- Carries the code disc of an optical encoder on a motor shaft, at up to 1000 rpm and about 85 °C.
- Datum: the disc's face toward the motor.
- Shaft: 16 h7. A shoulder of 16.9 mm diameter stands 5 mm from the datum, on the motor's side, and sets the disc's height.
- Disc: nickel foil, 35 mm outside, 18 mm bore, 0.05 mm thick. It must run true and flat.
- Read head: a fork that slides over the disc from one side; its inner end is 12.5 mm from the axis.
- The hub must lock in any angular position and come off again for service. A tool can reach it only from the side opposite the read head.
- 10,000 a year.

The disc can only run as true as its seat, so bore, spigot and seat are turned in one chucking, from 6061-T6 bar, which is light and cuts fast.

The bore is 16.01 mm, a close sliding fit on the shaft. The body is exactly 5 mm long from disc seat to shoulder: pushed home, it puts the disc at its height without a gauge. The bore's edge is broken by only 0.1 mm there, because the shoulder offers a narrow ring.

A 17.97 mm spigot, 1.2 mm high, centres the disc. Round its foot runs a groove 0.4 mm wide and 0.2 mm deep, and outside that a flat 1.6 mm wide backs the thin foil and takes the glue. Without the groove the foil wouldn't lie flat: a tool with a 0.2 mm nose leaves a fillet in the corner, which would hold the disc's bore 0.12 mm off the seat. Sunk in the groove, the fillet stays 0.08 mm clear of the foil there. The outside is 22 mm, which leaves 1.5 mm to the read head.

One M3 set screw, halfway along the body, locks the hub at any angle and loosens from the side. The 3 mm wall just holds a screw 3 mm long, so nothing sticks out.

The model, in build123d:

```python
"""Encoder hub. z = 0 is the seat of the code disc; its other end stops on the shaft's shoulder, and the shaft's chamfer leads it on."""

from build123d import *

M3 = 3
LEAD_IN = 0.3
DISC_HUB_D, DISC_HUB_BORE, DISC_HUB_LONG, DISC_HUB_BREAK = 22, 16.01, 5, 0.1
DISC_SPIGOT_D, DISC_SPIGOT_HIGH = 17.97, 1.2
DISC_GROOVE_WIDE, DISC_GROOVE_DEEP = 0.4, 0.2  # sinks the fillet that the tool's nose leaves at the spigot's foot, so that the disc lies flat


def half_section(points):
    """A closed (radius, z) outline, to be revolved about z."""
    with BuildSketch(Plane.XZ, mode=Mode.PRIVATE) as section:
        with BuildLine():
            Polyline(*points, close=True)
        make_face()
    return section.sketch


DISC_SEAT = [(DISC_SPIGOT_D - 2 * LEAD_IN, -DISC_SPIGOT_HIGH), (DISC_SPIGOT_D, LEAD_IN - DISC_SPIGOT_HIGH), (DISC_SPIGOT_D, DISC_GROOVE_DEEP),
             (DISC_SPIGOT_D + 2 * DISC_GROOVE_WIDE, DISC_GROOVE_DEEP), (DISC_SPIGOT_D + 2 * DISC_GROOVE_WIDE, 0), (DISC_HUB_D, 0)]

back = [(DISC_HUB_D, DISC_HUB_LONG - LEAD_IN), (DISC_HUB_D - 2 * LEAD_IN, DISC_HUB_LONG), (DISC_HUB_BORE + 2 * DISC_HUB_BREAK, DISC_HUB_LONG),
        (DISC_HUB_BORE, DISC_HUB_LONG - DISC_HUB_BREAK), (DISC_HUB_BORE, -DISC_SPIGOT_HIGH)]
with BuildPart() as hub:
    revolve(half_section([(d / 2, z) for d, z in DISC_SEAT + back]), Axis.Z)
    with BuildSketch(Plane.YZ):  # for the set screw
        with Locations((0, DISC_HUB_LONG / 2)):
            Circle(M3 / 2)
    extrude(amount=-DISC_HUB_D, mode=Mode.SUBTRACT)

result = hub.part
```
